- Sits on a servo motor's shaft and drives the wheel that tilts a robot's wrist.
- Datum: the motor's flange face; distances run along the shaft.
- Shaft: Ø22 mm, from a Ø30 mm collar at 6 to its end at 50. Key 8 mm wide, 3 mm proud; M8 thread in the end.
- Wheel: module 2, 55 teeth, 20° pressure angle, 16 mm wide from 54 to 70. Its axis is 99 mm from the motor's.
- The motor must come out with this piece on it, through a Ø98 mm opening in the housing.
- 30 Nm at peak, reversing; 3,000 rpm at most. No play on the shaft is allowed.
- Runs in fluid gear grease.
- Quantity: 300 a year.

A centre distance of 99 mm with a 55-tooth wheel leaves 44 teeth, 92 mm over the tips. That passes the 98 mm opening with 3 mm all round. The teeth are 18 mm wide, 1 mm more than the wheel's on each side, so small errors in position cost no contact.

The wheel lies beyond the shaft's end. A Ø42 hub therefore reaches back 47 mm from the teeth to the shaft's collar, and the 22 mm bore runs to 51 mm, 1 mm past the shaft. From there the bore opens to 30 mm and takes a washer and an M8 screw inside the teeth. The screw clamps the hub against the collar, which removes the play, so the keyway can be a sliding fit. Friction on the collar must then carry the 30 Nm: at a mean radius of 13 mm and a coefficient of 0.12, that takes 30 / (0.12 × 0.013) = 19 kN. An M8 screw of class 8.8 gives only about 17 kN, so it must be class 12.9, fully tightened, which gives about 29 kN. The washer bridges the gap between the screw's head and the edge of the 22 mm bore. It must be 28 mm across, 6 mm thick and of quenched and tempered steel; a 3 mm one of mild steel would dish and lose the grip.

Peak tooth force is only 30 / 0.044 = 680 N. Wear at 13.8 m/s matters more, so the gear is 16MnCr5: turned, broached, hobbed and case-hardened, then ground in the bore and on the flanks.

The model, in build123d:

```python
"""J5 pinion."""

import math
from typing import NamedTuple
from build123d import *

BACKLASH = 0.16
WAYS = {"+Z": ((0, 0, 1), (1, 0, 0)), "-Z": ((0, 0, -1), (1, 0, 0)), "+Y": ((0, 1, 0), (1, 0, 0)),
        "-Y": ((0, -1, 0), (1, 0, 0)), "+X": ((1, 0, 0), (0, 1, 0)), "-X": ((-1, 0, 0), (0, 1, 0))}
CUT = Mode.SUBTRACT


def toward(way, x=0, y=0, z=0):
    """A plane at that place whose normal points that way."""
    return Plane((x, y, z), x_dir=WAYS[way][1], z_dir=WAYS[way][0])


def polar(radius, angle):
    return radius * math.cos(math.radians(angle)), radius * math.sin(math.radians(angle))


class Round(NamedTuple):
    """A turned shape along z from start: steps (diameter, up to z) outside and inside, and grooves (diameter, from z, width)."""
    start: float
    outside: list
    inside: list = ()
    grooves: list = ()
    edge: float = 0.5
    bore_grooves: list = ()
    nose: float = 0  # a longer chamfer outside, at the start
    mouth: float = 0  # and in the bore, at the end

    @property
    def end(self):
        return self.outside[-1][1]

    def line(self, outer):
        """(radius, z) along the outside or the bore, with every outer corner chamfered."""
        steps = list(self.outside if outer else self.inside or [(0, self.end)])
        way, points, z = (1 if outer else -1), [], self.start
        for k, (d, to) in enumerate(steps):
            before, after = (steps[j][0] if 0 <= j < len(steps) else d - 99 * way for j in (k - 1, k + 1))
            c = self.edge * (d > 0)
            a, b = self.nose * (outer and k == 0) or c, self.mouth * (not outer and to == self.end) or c
            points += [(d / 2 - way * a, z), (d / 2, z + a)] if way * (d - before) > 2 * a > 0 else [(d / 2, z)]
            points += [(d / 2, to - b), (d / 2 - way * b, to)] if way * (d - after) > 2 * b > 0 else [(d / 2, to)]
            z = to
        return points

    def diameter(self, z, outer=True):
        return next(d for d, to in (self.outside if outer else self.inside or [(0, self.end)]) if z <= to)


class Gear(NamedTuple):
    """A spur gear on a turned blank, with its teeth from z0 to z1 and a keyway (width, bore, depth)."""
    module: float
    teeth: int
    z0: float
    z1: float
    blank: Round
    keyway: tuple = ()


def top(z):
    return toward("+Z", z=z)


KEYWAY_22 = (8, 22, 3.3)
KEYWAY_35 = (10, 35, 3.3)
KEYWAY_PLAY = 0.09
FREE_22, FREE_35 = ((width + KEYWAY_PLAY, bore, depth) for width, bore, depth in (KEYWAY_22, KEYWAY_35))
J5_PINION = Gear(2, 44, 53, 71, Round(6, [(42, 53), (92, 71)], [(22, 51), (30, 71)]), FREE_22)


def outline(points, plane=Plane.XY):
    """A face through corners (u, v) or (u, v, radius)."""
    if sum(p[0] * q[1] - q[0] * p[1] for p, q in zip(points, [*points[1:], points[0]])) < 0:
        points = points[::-1]
    face = Face(Wire.make_polygon([(p[0], p[1]) for p in points]))
    for u, v, radius in (p for p in points if len(p) > 2):
        face = face.fillet_2d(radius, [face.vertices().sort_by_distance((u, v, 0))[0]])
    return face.moved(plane.location)


def ring(bore, diameter, z0, z1, plane=Plane.XY, mode=Mode.ADD, edge=0):
    revolve_round(Round(z0, [(diameter, z1)], [(bore, z1)], edge=edge), plane, mode)


def revolve_round(shape, plane=Plane.XY, mode=Mode.ADD):
    points = list(dict.fromkeys(shape.line(True) + shape.line(False)[::-1]))
    revolve(outline(points, Plane(plane.origin, x_dir=plane.x_dir, z_dir=-plane.y_dir)), Axis(plane.origin, plane.z_dir), mode=mode)
    for diameter, z, width in shape.grooves:
        ring(diameter, shape.diameter(z) + 2, z, z + width, plane, CUT)
    for diameter, z, width in shape.bore_grooves:
        ring(shape.diameter(z, False) - 2, diameter, z, z + width, plane, CUT)


def drill(*patterns):
    cutters = []
    for holes in patterns:
        r, core, deep = (holes.size if holes.kind == "tapped" else holes.drill) / 2, holes.drill / 2, holes.drill_depth
        wide, c = holes.mouth / 2, holes.chamfer
        mouth = [(wide + c, 1), (wide + c, 0), (wide, -c)] if c else [(wide, 1)]
        mouth += [(wide, -holes.sink), (r, -holes.sink)] if holes.sink else []
        end = [(r, -deep - 2), (0, -deep - 2)] if holes.through else [(r, -holes.depth), (core, -holes.depth), (core, -deep), (0, -deep - 0.6 * core)]
        cutter = Solid.revolve(outline(list(dict.fromkeys([(0, 1), *mouth, *end])), Plane.XZ), 360, Axis.Z)
        cutters += [cutter.moved(place) for place in holes.places]
    if cutters:
        add(cutters, mode=CUT, clean=False)


def half_tooth(module, teeth, radius, play):
    """Half the angle that an involute tooth takes up at that radius."""
    pitch, involute = module * teeth / 2, lambda a: math.tan(a) - a
    pressure = math.radians(20)
    return math.degrees((math.pi * module / 2 - play) / (2 * pitch) + involute(pressure) - involute(math.acos(min(1, pitch * math.cos(pressure) / radius))))


def tooth_gap(gear, play):
    """The gap after the tooth that stands on +x."""
    m, z = gear.module, gear.teeth
    pitch = m * z / 2
    root, foot = pitch - 1.25 * m, max(pitch - 1.25 * m, pitch * math.cos(math.radians(20)))
    left = [(r, half_tooth(m, z, r, play)) for r in (foot, pitch, pitch + 1.3 * m)]
    a, b = [polar(r, h) for r, h in left], [polar(r, 360 / z - h) for r, h in left]
    floor = [a[0], *([polar(root, left[0][1]), polar(root, 360 / z - left[0][1])] if foot > root else []), b[0]]
    edges = [Edge.make_three_point_arc(*a), Edge.make_line(a[2], b[2]), Edge.make_three_point_arc(*b), *(Edge.make_line(p, q) for p, q in zip(floor, floor[1:]))]
    return Face(Wire(edges))


def tooth_gaps(gear, play, z=0):
    gap = tooth_gap(gear, play)
    return [gap.moved(Pos(0, 0, z) * Rot(0, 0, 360 * k / gear.teeth)) for k in range(gear.teeth)]


def hob(gear, z0, z1, play):
    extrude(tooth_gaps(gear, play, z0 - 1), z1 - z0 + 2, dir=(0, 0, 1), mode=CUT)


def broach(keyway, z0, z1):
    width, bore, depth = keyway
    extrude(outline([(0, -width / 2), (bore / 2 + depth, -width / 2), (bore / 2 + depth, width / 2), (0, width / 2)], top(z0 - 1)), z1 - z0 + 2, mode=CUT)


def geared(gear, *holes):
    with BuildPart() as piece:
        revolve_round(gear.blank)
        hob(gear, gear.z0, gear.z1, BACKLASH / 2)
        if gear.keyway:
            broach(gear.keyway, gear.blank.start, gear.blank.end)
        drill(*holes)
    return piece.part


result = geared(J5_PINION)
```
